The turntable of an X-ray machine needs a top that takes either a small chuck or a large work table, each returning to the same centre. Five a year.

Below: a spindle flange 56 mm in diameter, with a spigot of 20 mm that stands up 5 mm. Eight M4 screws on a 45 mm circle come from above and pass through the flange into the bearing.

Above:
- The chuck has a 20 mm spigot, 5 mm long, and four M6 screws in a 50 mm square.
- The table is 400 mm across. It has two 8 mm locating pins 76 mm apart, and four M6 screws at 25 and 50 mm from the two centre lines.
- Other fixtures will follow, on a 25 mm pitch.

Screws reach 10 mm into the platter. Worst load: 981 N, 100 mm off the axis. Its upper face must be free of screw heads.

The two spigots set the plan: one 20 H7 bore right through centres the platter on the spindle and the chuck in the platter. They take 5 mm each, so a thickness of 12 mm keeps them apart and holds 10 mm of M6 thread.

It is turned from 6061, 130 mm in diameter, then drilled, tapped and reamed. Sixteen M6 holes on a 25 mm grid cover both patterns and leave spares. Two 8 H7 holes, 76 mm apart, take the table's pins. The eight M4 heads lie in counterbores 5 mm deep, 1 mm below the upper face.

The heavy load bends the plate over the flange's edge. On the line through four M6 holes, 96 mm of metal is left: 981 N x 75 mm over 96 x 12²/6 = 2,300 mm³ gives 32 MPa, well within 6061-T6.

CAD program (FreeCAD, mm):

```python
"""Platter."""

import math
import FreeCAD as App
import Part
from FreeCAD import Vector

SIDES = (-1, 1)  # left, right
CLEAR = {3: 3.4, 4: 4.5, 5: 5.5, 6: 6.6, 8: 9, 10: 11, 12: 13.5, 16: 17.5, 20: 22}  # ISO 273
SINK = {3: 6.5, 4: 7.5, 5: 9.5, 6: 11, 8: 14, 10: 18}  # counterbores
LEAD_IN = 0.5
SLEW_CIRCLES = (45, 66, 83)  # crossed roller bearing
SPIGOT = (20, 5)
PLATTER, PLATTER_GRID, PLATTER_PINS = (130, 12), 25, (8, 76)  # 20 H7 centre, two 8 H7 pin holes, M6 grid


def circle(d, angles=(45, 135, 225, 315)):
    return [(d / 2 * math.cos(math.radians(a)), d / 2 * math.sin(math.radians(a))) for a in angles]


EIGHT = [22.5 + 45 * k for k in range(8)]
PLATTER_SCREWS = circle(SLEW_CIRCLES[0], EIGHT)


def rounds(d, z0, z1, places=((0, 0),)):
    """A cylinder from z0 to z1 at each place."""
    return [Part.makeCylinder(d / 2, z1 - z0, Vector(x, y, z0)) for x, y in places]


def turned(profile):
    """A profile of (diameter, z), revolved."""
    points = [Vector(d / 2, 0, z) for d, z in profile]
    half = Part.Face(Part.makePolygon(points + points[:1]))
    return half.revolve(Vector(0, 0, 0), Vector(0, 0, 1), 360)


def seat_bore(d, z0, z1):
    """A fitting bore with a lead-in at z0."""
    step = math.copysign(LEAD_IN, z1 - z0)
    return turned([(0, z0), (d + 2 * LEAD_IN, z0), (d, z0 + step), (d, z1), (0, z1)])


steps = range(-2, 3)
platter = Part.makeCylinder(PLATTER[0] / 2, PLATTER[1])
platter = platter.makeChamfer(1, [e for e in platter.Edges if isinstance(e.Curve, Part.Circle)])
platter = platter.cut(seat_bore(SPIGOT[0], 0, PLATTER[1]))
platter = platter.cut(rounds(CLEAR[4], 0, PLATTER[1], PLATTER_SCREWS))
platter = platter.cut(rounds(SINK[4], PLATTER[1] - 5, PLATTER[1], PLATTER_SCREWS))
platter = platter.cut(rounds(6, 0, PLATTER[1], [(i * PLATTER_GRID, j * PLATTER_GRID) for i in steps for j in steps if 1 < math.hypot(i, j) < 2.5]))
platter = platter.cut(rounds(PLATTER_PINS[0], 0, PLATTER[1], [(i * PLATTER_PINS[1] / 2, 0) for i in SIDES]))

result = platter
Part.show(result)
```
